Long edge of a lift table's platform. Datum: the underside of its 6 mm top plate, and mid-length.

- It fits between two end plates, 1,994 mm apart.
- Scissor pivot: axis 35 mm down, 946.8 mm from the middle. A pin with a 36 mm head goes in from outside; at the other end a hook must enter at the matching place.
- Rubber buffers, 40 mm across, pass through 30 mm down at 850 mm each way, and bulge when squeezed.
- Four M6 screws for a safety bar: 72 mm down, at 110 and 790 mm each way.
- The bar's top hangs 88 mm down, just inside this part, and must stay covered.
- Load: with the plate, about 5 kN at mid-length over a span of 1,894 mm when the payload stands centrally; more when it stands near this edge.
- 24 a year.

This edge stiffens the plate and covers the safety bar, so I stand a flat strip on edge under the plate. At 95 mm deep it overlaps the bar by 7 mm, and the bar cannot be pulled under the edge.

The strip is S235, 8 mm thick, laser-cut to 1,994 mm and welded to plate and ends. The load bends it with 2.4 kN m. With some 150 mm of the plate acting as its flange, the lower edge sees about 110 MPa under a central payload. One near this edge gives more, so that case belongs in the load test.

Two 38 mm holes pass the pin heads and take the hooks. With one at each end, either end of the piece can face forwards. The 48 mm holes leave the buffers 4 mm all round to bulge. Both pairs lie near the ends, away from the greatest bending. Four 6.6 mm holes are drilled for the bar's screws.

The part in FreeCAD (millimetres):

```python
"""Platform side. x runs along it from mid-length, y up from mid-depth, which lies 47.5 mm below the underside of the top plate, and z through its thickness."""

import math
import FreeCAD as App
import Part
from FreeCAD import Vector

RAIL_TOP = 22  # top of the rails under the table's cart; all heights count from 22 below it
CHASSIS_Z = RAIL_TOP + 240
TABLE_L = 2010
BASE_T = 5
FLOOR_Z = CHASSIS_Z + BASE_T
PLATFORM_Z, PLATFORM_T, BAR_H, BAR_T = CHASSIS_Z + 236, 6, 95, 8
CEILING_Z = PLATFORM_Z - PLATFORM_T
BAR_Z = CEILING_Z - BAR_H / 2
INSIDE_Y = TABLE_L / 2 - BAR_T
PIN_ACCESS = 38  # passes the pivot pins, and takes hooks to lift a dead table open
BUFFER_Y = 850
BUFFER_Z = CEILING_Z - 30
BUFFER_HOLE = 48
HANGER_Z = PLATFORM_Z - 78
HANGER_Y = (-790, -110, 110, 790)  # the safety bar's screws, from mid-length
ARM_HALF = 950
ROLLER_D = 70
LOW_Z, HIGH_Z = FLOOR_Z + ROLLER_D / 2, CEILING_Z - ROLLER_D / 2
SHUT = math.degrees(math.asin((HIGH_Z - LOW_Z) / 2 / ARM_HALF))
PIVOT_Y = ARM_HALF * math.cos(math.radians(SHUT))
SIDES = (1, -1)
SIDE_HANGER_HOLES = [(y, HANGER_Z - BAR_Z) for y in HANGER_Y]


def hole(x, y, radius):
    return Part.makeCylinder(radius, BAR_T + 2, Vector(x, y, -1))


side = Part.makeBox(2 * INSIDE_Y, BAR_H, BAR_T, Vector(-INSIDE_Y, -BAR_H / 2, 0))
holes = [hole(s * PIVOT_Y, HIGH_Z - BAR_Z, PIN_ACCESS / 2) for s in SIDES]
holes += [hole(s * BUFFER_Y, BUFFER_Z - BAR_Z, BUFFER_HOLE / 2) for s in SIDES]
holes += [hole(x, y, 6.6 / 2) for x, y in SIDE_HANGER_HOLES]
side = side.cut(holes)

result = side
Part.show(result)
```
